The top of our mini servo covers the gears, carries the upper output bearing and mounts the whole servo. Take z = 0 at its lower seam, x = 0 at the middle of the 23 × 12 body.

The section below has a locating lip 10.54 wide and 1.2 high, with round ends centred at x −5.79 and 5.15. M1.4 screws rise 3.7 into this part at (±10.4, ±4.9). The gears reach z 5.95; the largest is Ø10.36, at x −5.79. On that axis sit an 8 × 2 bearing, lower face z 6, loaded with up to 100 N, and a Ø5 shaft that passes out to a horn above z 8.5. Two fixed pins end at z 7.2 and need steadying: Ø1.3 at x 0.65, up to 100 N, and Ø1.1 at x 5.15. Both enter at once.

The mounting frame's face is at z 1, with M2 screws at (±14, ±3.5). The servo twists it with 0.51 N m. Dry use, −20 to 65 °C, 5,000 a year.

With a 10.6 gear room in a 12 mm body, the side walls are 0.7 and the output end only 0.41. I mill it from 6061-T6, which holds a bearing seat and threads in such walls, and anodise it.

The room, the 7.99 bearing seat and both pin holes are cut in one set-up, because both pins must enter together. The room is 6 high. Its roof is thinned to 0.9 in a horseshoe, leaving a rib 2.8 wide and 1.7 thick for the pins. Their blind holes end at 7.35, clear of the pin tips. At 100 N the long pin presses with 100 / (1.3 × 0.9) = 85 MPa, which the alloy bears.

The bearing reaches above the flat top, so a boss 9.4 across and 0.8 high covers it and leaves 0.7 of wall round the seat.

The lugs are 1 mm thick over a 32 span, blended into the body with R0.3. They have 2.5 holes for the M2 screws and an open slot on the centre line. The M1.4 threads are 4.2 deep.

The part in CadQuery (millimetres):

```python
"""Top case."""

import math
import cadquery as cq

CASE_L, CASE_W, CORNER_R = 23, 12, 0.8
TOP_H = 7.7
TOP_CHAMFER = 0.6
BOSS_D, BOSS_H, BOSS_CHAMFER, BOSS_HOLE = 9.4, 0.8, 0.3, 5.3
ROOT_R = 0.3  # blends boss and lugs into the top case
LUG_SPAN, LUG_Z, LUG_T, LUG_R, LUG_CHAMFER = 32, 1, 1, 1, 0.2
LUG_HOLE, LUG_PITCH_X, LUG_PITCH_Y, LUG_SLOT = 2.5, 28, 7, 2
LEAD_IN = 0.3  # on the bearing seat
FINE_LEAD_IN = 0.1  # where a wall or seat can spare no more, and the mating piece brings the rest
SCREW_D = 1.4
SCREW_EDGE = 1.1
TAP_DRILL, TAP_DEPTH, TAP_DRILL_DEPTH, TAP_SINK = 1.1, 4.2, 5, 0.1
SCREWS = [(sx * (CASE_L / 2 - SCREW_EDGE), sy * (CASE_W / 2 - SCREW_EDGE)) for sx, sy in ((1, 1), (-1, 1), (-1, -1), (1, -1))]
MOTOR_MODULE, MOTOR_PINION_COUNT, WHEEL_1_COUNT = 0.15, 9, 51
OUTPUT_MODULE, PINION_3_COUNT, OUTPUT_WHEEL_COUNT = 0.28, 10, 36
MOTOR_X = 5.15
MIDDLE_X = MOTOR_X - MOTOR_MODULE * (MOTOR_PINION_COUNT + WHEEL_1_COUNT) / 2
OUTPUT_X = MIDDLE_X - OUTPUT_MODULE * (PINION_3_COUNT + OUTPUT_WHEEL_COUNT) / 2
LONG_PIN_D, SHORT_PIN_D = 1.3, 1.1
PIN_SLIP = 0.01
PIN_HOLE_TOP = 7.35
ROOM_W, ROOM_H, ROOF_T, RIB_W = 10.6, 6, 0.9, 2.8
UPPER_OUTSIDE, UPPER_WIDTH = 8, 2
SHOULDER_W, RELIEF_H, BEARING_PLAY, SEAT_PRESS = 0.45, 0.1, 0.05, 0.01
UPPER_SEAT = UPPER_OUTSIDE - SEAT_PRESS


def revolved(*points):
    """A section revolved about z, from (radius, z) corners."""
    return cq.Workplane("XZ").polyline(points).close().revolve(360, (0, 0, 0), (0, 1, 0))


def bore(d, depth, z, lead_in=LEAD_IN):
    """A flat-bottomed bore with a lead-in, entered at height z and running up."""
    return revolved((0, z), (d / 2 + lead_in, z), (d / 2, z + lead_in), (d / 2, z + depth), (0, z + depth))


def tapped_hole(d, depth, drill, drill_depth):
    """A blind tapped hole with its countersink and the point of a 140 degree drill."""
    point = drill / 2 * math.tan(math.radians(20))
    return revolved((0, 0), (d / 2 + TAP_SINK, 0), (d / 2, TAP_SINK), (d / 2, depth), (drill / 2, depth), (drill / 2, drill_depth), (0, drill_depth + point))


def rounded_block(length, width, height, r):
    return cq.Workplane("XY").rect(length, width).extrude(height).edges("|Z").fillet(r)


def roof_recess():
    """A horseshoe that lightens the roof and leaves a rib for the two pins."""
    width = (ROOM_W - RIB_W) / 2
    r = (RIB_W + width) / 2
    outer, inner = ROOM_W / 2, RIB_W / 2
    return (
        cq.Workplane("XY", origin=(0, 0, ROOM_H))
        .moveTo(MIDDLE_X, -outer)
        .lineTo(MOTOR_X, -outer)
        .threePointArc((MOTOR_X + outer, 0), (MOTOR_X, outer))
        .lineTo(MIDDLE_X, outer)
        .threePointArc((MIDDLE_X - width / 2, r), (MIDDLE_X, inner))
        .lineTo(MOTOR_X, inner)
        .threePointArc((MOTOR_X + inner, 0), (MOTOR_X, -inner))
        .lineTo(MIDDLE_X, -inner)
        .threePointArc((MIDDLE_X - width / 2, -r), (MIDDLE_X, -outer))
        .close()
        .extrude(TOP_H - ROOF_T - ROOM_H)
    )


def lug_blank():
    """Both lugs, blended into the body's ends and chamfered round their outline."""
    root = cq.selectors.BoxSelector(
        (-CASE_L / 2 - 0.1, -CASE_W / 2 - 0.1, LUG_T - 0.1),
        (CASE_L / 2 + 0.1, CASE_W / 2 + 0.1, LUG_T + 0.1),
    )
    plate = (
        cq.Workplane("XY")
        .box(LUG_SPAN + 2, CASE_W + 2, LUG_T, centered=(True, True, False))
        .union(rounded_block(CASE_L, CASE_W, LUG_T + 2 * ROOT_R, CORNER_R))
        .edges(root)
        .fillet(ROOT_R)
    )
    return (
        rounded_block(LUG_SPAN, CASE_W, LUG_T + ROOT_R, LUG_R)
        .faces(">Z")
        .edges()
        .chamfer(LUG_CHAMFER + ROOT_R)
        .intersect(plate)
    )


lug_plane = cq.Workplane("XY", origin=(0, 0, LUG_Z))
lug_holes = lug_plane.rarray(LUG_PITCH_X, LUG_PITCH_Y, 2, 2).circle(LUG_HOLE / 2).extrude(LUG_T)
lug_slots = (
    lug_plane.pushPoints([(-LUG_SPAN / 2, 0), (LUG_SPAN / 2, 0)])
    .slot2D(LUG_SPAN - LUG_PITCH_X + LUG_SLOT, LUG_SLOT)
    .extrude(LUG_T)
)
top = lug_blank().translate((0, 0, LUG_Z)).cut(lug_holes).cut(lug_slots)

# Body and bearing boss
top = (
    top.union(rounded_block(CASE_L, CASE_W, TOP_H, CORNER_R))
    .faces(">Z")
    .edges()
    .chamfer(TOP_CHAMFER)
    .union(cq.Workplane("XY", origin=(OUTPUT_X, 0, TOP_H)).circle(BOSS_D / 2).extrude(BOSS_H))
    .edges(cq.selectors.NearestToPointSelector((OUTPUT_X, 0, TOP_H)))
    .fillet(ROOT_R)
    .faces(">Z")
    .edges()
    .chamfer(BOSS_CHAMFER)
)

# Gear room, bearing seat, pin holes and threads
room = (
    cq.Workplane("XY", origin=((OUTPUT_X + MOTOR_X) / 2, 0, 0))
    .slot2D(MOTOR_X - OUTPUT_X + ROOM_W, ROOM_W)
    .extrude(ROOM_H)
)
seat_plane = cq.Workplane("XY", origin=(OUTPUT_X, 0, ROOM_H))
top = (
    top.cut(room)
    .cut(roof_recess())
    .cut(bore(UPPER_SEAT, UPPER_WIDTH + BEARING_PLAY, ROOM_H).translate((OUTPUT_X, 0, 0)))
    .cut(seat_plane.circle(UPPER_OUTSIDE / 2 - SHOULDER_W).extrude(UPPER_WIDTH + BEARING_PLAY + RELIEF_H))
    .cut(seat_plane.circle(BOSS_HOLE / 2).extrude(TOP_H + BOSS_H))
)
for pin_d, x in ((LONG_PIN_D, MIDDLE_X), (SHORT_PIN_D, MOTOR_X)):
    top = top.cut(bore(pin_d + PIN_SLIP, PIN_HOLE_TOP - ROOM_H, ROOM_H, FINE_LEAD_IN).translate((x, 0, 0)))
for x, y in SCREWS:
    top = top.cut(tapped_hole(SCREW_D, TAP_DEPTH, TAP_DRILL, TAP_DRILL_DEPTH).translate((x, y, 0)))

result = top
```
